Where a 13.9 mm ground steel rod passes through a pump's aluminium end plate, it needs a guide that runs without grease. From the plate's inner face, an 18 mm hole runs from 8 to 15 mm deep, behind a 20.5 mm socket. A fixed tube, 20 mm outside and 17 inside, stands in the socket and may reach 6 mm deep. On the far side a moving arm comes to 31 mm. The rod slides 30 mm, 80 times a minute, all year, and rests on the guide with about 12 N. The plate gets warm from liquid at up to 100 °C, and acid fumes are about. Each pump has four such places and we build 600 pumps a year.

Dry running in fumes points to PTFE, but at 30 mm x 80 a minute the rod slides about 1,260 km a year, and plain PTFE would wear too fast. The bush is therefore PTFE with 25% carbon, a bearing grade, turned with bore, seat and flange in one chucking so that they are concentric.

The seat is 18.08 mm, a light press in the hole, with a 1 mm lead. A flange of 20 x 2 mm rests on the socket's floor, and the tube's end keeps the bush from working back out. The bush is 14 mm long. The plate grips 7 mm of it and 5 mm stands free beyond, which adds bearing length well short of the arm.

The bore starts at 14.25, 0.35 over the rod. Pressing in closes it by about 0.1 and heat by as much again, which still leaves the rod free.

The part in CadQuery (millimetres):

```python
"""Link bush. z = 0 is the flange's face toward the tube, 6 mm deep from the plate's inner face; +z points to the arm."""

import cadquery as cq

LINK_SEAT_D = 18
LINK_BUSH_BORE = 14.25
LINK_BUSH_L = 14
LINK_BUSH_FLANGE = 2
TIGHT = 0.08
SLEEVE_D = 20


def turned(*points):
    """A body of revolution about z, from (diameter, z) corners."""
    return (
        cq.Workplane("XZ")
        .polyline([(d / 2, z) for d, z in points])
        .close()
        .revolve(360, (0, 0, 0), (0, 1, 0))
    )


d = LINK_SEAT_D + TIGHT

result = turned(
    (LINK_BUSH_BORE, 0),
    (SLEEVE_D, 0),
    (SLEEVE_D, LINK_BUSH_FLANGE),
    (d, LINK_BUSH_FLANGE),
    (d, LINK_BUSH_L - 1),
    (d - 1, LINK_BUSH_L),
    (LINK_BUSH_BORE, LINK_BUSH_L),
)
```
